A short shaft in a robot's wrist links a bevel gear to a spur gear. The bevel gear must come off and go on again by hand while its mesh is being adjusted.

Distances along the axis start at the bevel gear's cone apex.
- Bevel gear: 12 mm bore, from 16 to 34, with a keyway 4 mm wide. A bearing on its own hub carries it.
- Ball bearing 12 × 28 × 8, from 81 to 89, and a washer to 91.
- Spur gear: 11.98 mm bore, 10 mm wide, from 91 to 101, with a keyway 4 mm wide. It stays on for good.
- The housing's bore is 25 mm between the bearings, and a lid closes it at 104.
- Torque: 17 N m peak, reversing, up to 1850 rpm, in grease.
- Quantity: 300 a year.

The two gears want opposite fits. The bevel end is 11.98, so the gear slides. A keyway for a 14 mm key carries its torque: 2850 N over 10 × 1.5 mm is 190 MPa at peak. The spur end is 12.01, which gives 0.03 of interference in the gear's bore and holds some 40 N m by friction alone; an 8 mm key backs it up.

Between them the shaft keeps the 14 mm of its bright bar. This leaves a 1 mm shoulder at 34 for the bevel gear and another at 81 for the bearing. The front end stops at 17, about 1 mm inside the gear, and has an M4 thread, so a screw and washer can draw the gear against its shoulder. Overall length is 85.

The material is 42CrMo4, turned, with ground journals. Torsion in the 12 mm ends is 50 MPa, before the keyways' notch effect.

The model, in build123d:

```python
"""Lay shaft."""

import math
from dataclasses import dataclass, field
from functools import cache
from build123d import *

PITCH = {3: 0.5, 4: 0.7, 5: 0.8, 6: 1.0, 8: 1.25, 10: 1.5, 12: 1.75, 16: 2.0, 20: 2.5}
FINE_PITCH = 1.5
LEAD_IN = 0.6
BEARING_TIGHT = 0.01  # ground k5 journals and M6 seats in steel
SLIP = 0.02  # the bevel gear's play on its end of the shaft, in diameter
DRILL_POINT = 140


def polar(radius, angle, centre=(0, 0)):
    return (centre[0] + radius * math.cos(math.radians(angle)), centre[1] + radius * math.sin(math.radians(angle)))


def sign(side):
    return -1 if side[0] == "-" else 1


def point(side, level, spot=(0, 0)):
    xyz = list(spot[:2])
    xyz.insert("XYZ".index(side[-1]), level)
    return Vector(*xyz)


def on(side, level, spot=(0, 0), aim=0):
    """A place whose Z looks out of that side, with its X at the angle aim."""
    return Plane(point(side, level, spot), point(side, 0, polar(1, aim)), point(side, sign(side))).location


@dataclass
class Cut:
    """A machined feature. skim: all above level. pocket: spots are its corners and d its cutter.
    seat: a fitting bore with a lead-in. bore, spotface, drill, ream, tap: round, depth below level."""

    kind: str
    side: str
    level: float
    spots: list = field(default_factory=lambda: [(0, 0)])
    d: float = 0
    depth: float = 0
    through: bool = False
    frame: Location = field(default_factory=Location)
    fine: bool = False
    tip: float = DRILL_POINT

    @property
    def pitch(self):
        return FINE_PITCH if self.fine else PITCH[self.d]

    @property
    def places(self):
        return [self.frame * on(self.side, self.level, spot) for spot in self.spots]


@dataclass(frozen=True)
class Key:
    """DIN 6885 A. sunk: its depth in the shaft."""

    shaft: float
    width: float
    height: float
    sunk: float
    length: float

    @property
    def floor(self):
        return self.shaft / 2 - self.sunk

    @property
    def roof(self):
        return self.floor + self.height + 0.3


@dataclass(frozen=True)
class Gear:
    """A spur gear: teeth from z = 0 to face, then its hub."""

    module: float
    teeth: int
    face: float
    bore: float
    hub: float
    length: float
    key: Key = None

    @property
    def radius(self):
        return self.module * self.teeth / 2


SHAFT_KEY = Key(12, 4, 4, 2.5, 8)
SMALL_MITRE_KEY = Key(12, 4, 4, 2.5, 14)
LAY_GEAR = Gear(1.5, 24, 10, 11.98, 0, 10, SHAFT_KEY)  # a press fit on a bearing journal
IDLER = Gear(1.5, 52, 10, 28 - BEARING_TIGHT, 0, 10)
SMALL_MITRE = Gear(2, 20, 8, 12, 20, 34, SMALL_MITRE_KEY)  # the bevel gear; its length counts from the cone's apex
MITRE_NOSE = 17
MITRE_WASHER = (18, 3, 4, 12)  # diameter, thickness, and the countersunk screw that draws a mitre on
SHAFT = 14
JOURNAL = 12
SHIM = 2
IDLER_AT = LAY_GEAR.radius + IDLER.radius
LAY_AT = 2 * IDLER_AT
GEAR_POCKET = 89
PLANES = {"X": Plane.YZ, "Y": Plane.XZ, "Z": Plane.XY}
SUBTRACT = Mode.SUBTRACT


def outline(corners, radius=0, plane=Plane.XY):
    """A polygon with rounded corners; a corner's third number is its own radius."""
    if sum(p[0] * q[1] - q[0] * p[1] for p, q in zip(corners, corners[1:] + corners[:1])) < 0:
        corners = corners[::-1]
    with BuildSketch(plane, mode=Mode.PRIVATE) as sketch:
        Polygon(*[corner[:2] for corner in corners], align=None)
        for a, b, *own in corners:
            if size := own[0] if own else radius:
                fillet(sketch.vertices().sort_by_distance((a, b, 0))[0], size)
    return sketch.sketch.face()


def plane_at(axis, level):
    return Plane(point(axis, level), PLANES[axis].x_dir, PLANES[axis].z_dir)


def prism(axis, start, end, corners, radius=0, taper=0, grow=0, mode=Mode.ADD):
    """Extrudes an outline along an axis; taper narrows it toward its end."""
    face, way = outline(corners, radius, plane_at(axis, start)), point(axis, 1 if end > start else -1)
    if grow:
        face = Face(face.outer_wire().offset_2d(grow))
    return extrude(face if face.normal_at().dot(way) > 0 else -face, abs(end - start), taper=taper, mode=mode)


def turned(profile, axis="Z", spot=(0, 0), mode=Mode.ADD):
    """Revolves (radius, level) corners about an axis."""
    origin, way, out = point(axis, 0, spot), point(axis, 1), point(axis, 0, (1, 0))
    return revolve(outline(profile, 0, Plane(origin, out, out.cross(way))), Axis(origin, way), mode=mode)


def trim(side, level, frame=Location()):
    """Takes away all that lies beyond a level."""
    split(bisect_by=Plane(frame * on(side, level)), keep=Keep.BOTTOM)


def tap_drill_depth(cut):
    return cut.depth + 2 * cut.pitch


def cutter(cut):
    """The room that a round feature takes, below z = 0."""
    r, deep = cut.d / 2, -cut.depth
    wall = [(r + LEAD_IN, 0), (r, -LEAD_IN)] if cut.kind in ("seat", "ream") else [(r, 0)]
    cone = 1 / math.tan(math.radians(cut.tip / 2))
    if cut.kind == "tap" and not cut.through:
        core, end = r - cut.pitch / 2, -tap_drill_depth(cut)
        floor = [(r, deep), (core, deep), (core, end), (0, end - core * cone)]
    else:
        floor = [(r, deep), (0, deep - r * cone * (cut.kind in ("ream", "drill") and not cut.through))]
    with BuildPart(mode=Mode.PRIVATE) as tool:
        turned([(0, 0), *wall, *floor])
    return tool.part


def machine(cuts):
    """Cuts the listed features into the part that is being built."""
    for cut in cuts:
        if cut.kind == "skim":
            trim(cut.side, cut.level, cut.frame)
        elif cut.kind == "pocket":
            prism(cut.side[1], cut.level, cut.level - sign(cut.side) * cut.depth, cut.spots, cut.d / 2 + 0.5, mode=SUBTRACT)
        else:
            tool = cutter(cut)
            with Locations(*cut.places):
                add(tool, mode=SUBTRACT)


def key_slot(key, level, axis="Z", aim=0):
    """A round-ended keyway in a shaft, with its middle at level."""
    with BuildSketch(Plane(on("+" + axis, level, aim=aim) * Plane.ZY.offset(-key.floor).location), mode=Mode.PRIVATE) as slot:
        SlotOverall(key.length, key.width)
    extrude(slot.sketch, -key.height, mode=SUBTRACT)


def broken(profile):
    """A profile whose corners with a third number are chamfered by it."""
    corners = []
    for before, (r, level, *size), after in zip(profile[-1:] + profile, profile, profile[1:] + profile[:1]):
        here = Vector(r, level)
        corners += [here + (Vector(*p[:2]) - here).normalized() * size[0] for p in (before, after)] if size else [here]
    return [(round(p.X, 4), round(p.Y, 4)) for p in corners]


def lathe_piece(profile, axis, cuts=(), keys=()):
    with BuildPart() as piece:
        turned(profile, axis)
        machine(cuts)
        for key, level in keys:
            key_slot(key, level, axis)
    return piece.part


def stepped(steps, hole=0):
    """A shaft or pipe from (diameter, start, end) steps, with a lead-in at each end."""
    outer = [(d / 2, level) for d, *ends in steps for level in ends]
    mouth = (LEAD_IN,) * (hole > JOURNAL)
    return broken([(hole / 2, outer[0][1], *mouth), (*outer[0], LEAD_IN), *outer[1:-1], (*outer[-1], LEAD_IN), (hole / 2, outer[-1][1], *mouth)])


def plain_shaft(start, first, second, end, fits):
    return stepped([(JOURNAL + fits[0], start, first), (SHAFT, first, second), (JOURNAL + fits[1], second, end)])


MITRE_KEY_AT = (MITRE_NOSE + SMALL_MITRE.length) / 2
LAY_GEAR_AT = GEAR_POCKET + SHIM
CROSS_SHAFT_TAP, LAY_SHAFT_TAP = (Cut("tap", side, level, d=MITRE_WASHER[2], depth=10) for side, level in (("+Z", LAY_AT - MITRE_NOSE), ("-Z", MITRE_NOSE)))
LAY_SHAFT_PROFILE = plain_shaft(MITRE_NOSE, SMALL_MITRE.length, GEAR_POCKET - 8, LAY_GEAR_AT + LAY_GEAR.face + 1, (-SLIP, BEARING_TIGHT))
LAY_SHAFT_KEYS = [(SMALL_MITRE_KEY, MITRE_KEY_AT), (SHAFT_KEY, LAY_GEAR_AT + 5)]


@cache
def make_lay_shaft():
    return lathe_piece(LAY_SHAFT_PROFILE, "Z", [LAY_SHAFT_TAP], LAY_SHAFT_KEYS)


result = make_lay_shaft()
```
